- Closes the open underside of a robot's wrist, over a small plug-in distributor that technicians must reach without taking the joint apart.
- Datum: wrist axis, x toward the hand.
- The wrist has a recess 3 mm deep in its underside, with sides at y ±28.8 and its front end at x 44.5, corners R5.5. M3 threads in the recess floor at (39, ±23).
- The forearm's lower bracket passes 0.5 mm below the wrist. Its end is round, 30 mm in radius about the axis, and it swings ±100°.
- No load but handling.
- 4 a year.

A lid over the whole recess would be trapped by the forearm's bracket, so this one covers only what lies ahead of it. Its rear edge is mostly an arc of 30.5 mm radius about the wrist axis, 0.5 mm clear of the bracket's round end. With the wrist straight, both screws are in the open and the lid drops straight off.

The other edges follow the recess with 0.25 mm of play: 57.1 mm wide, ending at x 44.25.

It carries nothing, so 1 mm of 5052-H32 is enough, and thinness matters here. Lid and M3 button head together take 1 + 1.65 mm of the 3 mm recess. The heads stay 0.35 mm inside, and the bracket swings past without touching. It is a flat laser-cut blank with two 3.4 mm holes, tumbled to take off the burrs.

The model, in CadQuery:

```python
"""Wrist lid. It closes only what lies ahead of the forearm's lower bracket, so it comes off with the wrist in place."""

import cadquery as cq

CLEAR = {2: 2.4, 2.5: 2.9, 3: 3.4, 4: 4.5, 5: 5.5}  # ISO 273 clearance holes
LINK_R = 30
WRIST_LID_X = 20
CORE_LID_T = 1
CORE_LID_INSET = 1.2
BLOCK_REACH = 53
BLOCK_WALL = 9.5

BLOCK_LID_SCREWS = [(BLOCK_REACH - BLOCK_WALL - 4.5, s * (LINK_R - 7)) for s in (-1, 1)]

half = LINK_R - CORE_LID_INSET - 0.25
length = BLOCK_REACH - BLOCK_WALL + 0.75 - WRIST_LID_X

result = (
    cq.Workplane("XY", origin=(WRIST_LID_X, 0, 0))
    .box(length, 2 * half, CORE_LID_T, centered=(False, True, False))
    .edges("|Z and <X").fillet(1)
    .edges("|Z and >X").fillet(5.5)
    .faces(">Z").workplane(origin=(0, 0, 0))
    .hole(2 * LINK_R + 1)
    .pushPoints(BLOCK_LID_SCREWS)
    .hole(CLEAR[3])
)
```
